Background: a driven wheel turns on this fixed axle, with its gear reducer inside. Places are in mm along the axis from the middle of the tyre, positive toward the motor.

Requirements:
- Two wheel bearings, bore 90, at -20 to -7 and 18 to 31. The second needs a stop at 31.
- Side plate of the wheel carrier, 40 to 59, bore 95, with six M6 threads on 111 from 0° and six M5 threads on 105 from 30°.
- Reducer: case 80 across from -12 inward, spigot 54 across from -20 to -12, four M6 threads on 70 at 45°, reached from the outer end.
- Motor: face at 67, spigot 80.55 across and 3 long. Its screws go to the M5 threads, and it must come off while the wheel stays on.
- Loads: 3.6 kN on the wheel, 1.8 kN sideways at 100 mm radius, 160 N m from the reducer.
- 200 a year.

The reducer fixes the inside and the bearings fix the outside. An 80.6 mm bore under a 90.01 mm seat leaves a wall of 4.7 mm. At the stop the bending is 3.6 x 31 + 1.8 x 100 = 292 N m, and the tube's section modulus is 25,500 mm³: 11 N/mm². So the thin wall is no worry.

I turn it from solid C45 bar, 135 mm across, and drill it through before boring. Hollow bar would save that work, but in a size that yields the 128 mm flange its bore starts at about 71 mm, and the reducer's spigot needs a seat of 54 mm. The diameter steps up to 94.97 mm at 31. That step stops the bearing and then centres the axle in the side plate. An 8 mm wall at the outer end holds the reducer's spigot and takes its torque on four screws.

At the motor end a flange 128 mm across and 8 mm thick lies on the side plate. Six countersunk M6 screws hold it flush under the motor. The motor's own screws only pass through, so it comes off alone.

CAD program (FreeCAD, mm):

```python
"""Stub axle."""

import math
import FreeCAD as App
import Part
from FreeCAD import Vector

PLATE_19 = 19.05
CHAMFER = 0.5
CHEEK_U = 40
REDUCER_PILOT = 54
AXLE_END = -20
MOTOR_U = 67
TIE_PCD = 105
REDUCER_PCD = 70
AXLE_FLANGE_D, AXLE_PCD = 128, 111
STUB_AXLE = {"outside": [(90.01, AXLE_END, 31), (94.97, 31, CHEEK_U + PLATE_19), (AXLE_FLANGE_D, CHEEK_U + PLATE_19, MOTOR_U)],
             "inside": [(REDUCER_PILOT, AXLE_END, -12), (80.6, -12, MOTOR_U)]}
UP = Vector(0, 0, 1)
DOWN = Vector(0, 0, -1)
CLEAR = {3: 3.4, 4: 4.5, 5: 5.5, 6: 6.6, 8: 9, 10: 11, 12: 13.5}


def polar(r, angle):
    return r * math.cos(math.radians(angle)), r * math.sin(math.radians(angle))


def ring_of(d, count, start=0):
    return [polar(d / 2, start + k * 360 / count) for k in range(count)]


def level(z, points):
    return [Vector(x, y, z) for x, y in points]


def clear(m, spots, along, depth):
    return {"d": CLEAR[m], "spots": spots, "along": along, "depth": depth, "sink": 0}


def sunk(m, spots, along, depth):
    return {"d": CLEAR[m], "spots": spots, "along": along, "depth": depth, "sink": round(2.24 * m + 0.05, 1)}


def drill(part, *groups):
    """The part with these holes in it."""
    for holes in groups:
        d, along, sink = holes["d"], holes["along"], holes["sink"]
        for p in holes["spots"]:
            part = part.cut(Part.makeCylinder(d / 2, holes["depth"], p, along))
            if sink:
                part = part.cut(Part.makeCone(sink / 2, d / 2, (sink - d) / 2, p, along))
    return part


def contour(steps, side):
    """(radius, z) along stepped diameters, with a lead-in on each edge. side: 1 outside, -1 in a bore."""
    points = []
    for k, (d, z0, z1) in enumerate(steps):
        for z, other, into in ((z0, k - 1, 1), (z1, k + 1, -1)):
            edge = side * (d - steps[other][0]) > 2.5 * CHAMFER if 0 <= other < len(steps) else True
            points += [(d / 2 - side * CHAMFER, z), (d / 2, z + into * CHAMFER)][::into] if edge else [(d / 2, z)]
    return points


def half_section(piece):
    """Half the section of a turned piece, to revolve about z."""
    bore = contour(piece["inside"], -1)
    points = [Vector(r, 0, z) for r, z in contour(piece["outside"], 1) + bore[::-1]]
    return Part.Face(Part.makePolygon(points + points[:1]))


TIE_BOLTS = ring_of(TIE_PCD, 6, 30)
STUB_AXLE_HOLES = {"reducer": clear(6, level(AXLE_END, ring_of(REDUCER_PCD, 4, 45)), UP, 8),
                   "cheek": sunk(6, level(MOTOR_U, ring_of(AXLE_PCD, 6)), DOWN, MOTOR_U - CHEEK_U - PLATE_19),
                   "ties": clear(5, level(MOTOR_U, TIE_BOLTS), DOWN, MOTOR_U - CHEEK_U - PLATE_19)}


def make_stub_axle():
    axle = half_section(STUB_AXLE).revolve(Vector(0, 0, 0), Vector(0, 0, 1), 360)
    return drill(axle, *STUB_AXLE_HOLES.values())


result = make_stub_axle()
Part.show(result)
```
